- A gripper turns inside an air-feed ring. This part stops the ring from turning with it.
- Datum: the wrist axis, on the front of the last reducer's fixed case.
- The case offers two M4 screws on an 80 mm circle, at ±18°. Its round nose, 70 mm across, stands 2 mm above that face.
- The ring carries a pin of 6 mm diameter, parallel to the axis at 44.5 mm radius, at 0°. It stands 33.5 mm out of the ring, ends 0.5 mm above the face with a 0.5 mm chamfer, and must slide in along the axis. From 18 mm above the face the gripper's adapter turns beside it, at 40 mm radius.
- Keep within 52 mm radius, to pass the wrist's fork.
- Worst load: if the ring seizes, the axis peaks at 56 N m, which puts 1.26 kN on the pin.
- 400 a year, in spray and dust.

The stay is milled from 40 x 20 mm flat bar of S235 and zinc plated. It is a 40 mm wide piece of a ring, from 35.5 mm radius, which clears the nose by 0.5 mm, out to 49 mm. Under the screws' heads it is a plate 4 mm thick; along its outer edge a lug stands up beside the pin. A flat piece, laser-cut from 4 mm sheet, would be cheaper, but for a seized ring it is not enough, as the last two paragraphs show.

The pin sits in a slot 6.3 mm wide, open to the outside. The slot blocks rotation but leaves the pin free radially, so that small errors of centring don't load the ring's bearing. With its round end centred on the pin it would do so only outward: inward the pin would have 0.15 mm, and the stay can shift by 0.25 mm on its screws. So the centre of the round end lies 1 mm further in, at 43.5 mm radius, and the pin has 1.15 mm.

If the ring seizes, the pin bears on about the top 4 mm of the slot, whose side sees 1,260 / (6 x 4) = 53 MPa. Between the slot and the inner edge 4.8 mm of metal remains. The stay goes under two screws that the case already has, so it needs no threads of its own; those two are made longer by about the plate's thickness.

In a flat stay the pin itself wouldn't bear the worst load. The slot would hold it 31.5 mm from the ring, so 1.26 kN would bend it with 40 N m, or 1,900 MPa, twice what a good alloy steel stands. It would give way, and the ring would turn and tear at its hoses. So the lug carries the slot up the pin to 31 mm above the face, 3 mm short of the ring. It is in one piece with the plate and 40 mm wide, from a flat 42 mm off the axis, which clears the screws' heads by almost 0.5 mm and the adapter by 2 mm, out to 49 mm radius. The pin's lever is then about 5 mm and its stress 300 MPa; the lug sees some 160 MPa.

The slot cuts that lug in two. The load, 29 mm above the face, tilts the stay with 36.5 N m and pulls the farther screw with 1.1 kN, which bends the metal at the slot's inner end with 13 N m. On 4.8 x 4 mm of plate that would be 1,000 MPa, far too much for S235. So between the screws' heads, over a width of 16 mm, the piece is 16 mm thick from its inner edge to the lug. That stays 2 mm below the adapter, and this bending gives some 65 MPa.

The model, in OpenSCAD:

```openscad
// Ring stay.

$fn = 192;
eps = 0.01;

SCREW_CLEAR = 4.5;  // M4

// strain wave reducer, hat unit 20
J6_PCD = 80;
J6_ANGLES = [-18, 18];
J6_NOSE = 70;

RUN_GAP = 0.5;
RING_PIN_R = 44.5;
RING_PIN_D = 6;
STAY_T = 4;
STAY_R = 49;
STAY_W = 40;
LUG_X = 42;  // its flat, behind the screws' heads
LUG_H = 31;  // its top, 3 short of the ring
BRIDGE_W = 16;  // between the screws' heads; joins the lug's halves round the slot's end
BRIDGE_H = 16;
PIN_ROOM = 1;  // the slot goes this much deeper, so that the pin is free inward too
CUTTER_R = 3;  // inside corners
STAY_FILLET = 2;

module shape() {
    offset(r = STAY_FILLET) offset(delta = -STAY_FILLET)
        intersection() {
            difference() {
                circle(STAY_R);
                circle(J6_NOSE / 2 + RUN_GAP);
            }
            translate([0, -STAY_W / 2]) square([STAY_R + 1, STAY_W]);
        }
}

// Centred in x and y, with its floor at z = 0.
module pocket(long, wide, corner, height) {
    linear_extrude(height + eps)
        offset(r = corner)
            square([long - 2 * corner, wide - 2 * corner], center = true);
}

// A slot with a round end at the origin, which runs out along x.
module notch(long, wide, depth) {
    translate([0, 0, -eps])
        linear_extrude(depth + 2 * eps)
            hull()
                for (x = [0, long])
                    translate([x, 0]) circle(d = wide);
}

difference() {
    linear_extrude(LUG_H) shape();

    // room for the adapter
    translate([0, 0, BRIDGE_H])
        pocket(2 * LUG_X, 2 * STAY_R, CUTTER_R, LUG_H - BRIDGE_H);

    // room for a screw's head
    for (side = [1, -1])
        translate([0, side * (BRIDGE_W + STAY_R) / 2, STAY_T])
            pocket(2 * LUG_X, STAY_R, CUTTER_R, BRIDGE_H - STAY_T);

    // screw holes
    for (a = J6_ANGLES)
        rotate([0, 0, a])
            translate([J6_PCD / 2, 0, -eps])
                cylinder(d = SCREW_CLEAR, h = STAY_T + 2 * eps);

    // slot for the pin
    translate([RING_PIN_R - PIN_ROOM, 0, 0])
        notch(RING_PIN_D, RING_PIN_D + 0.3, LUG_H);
}
```
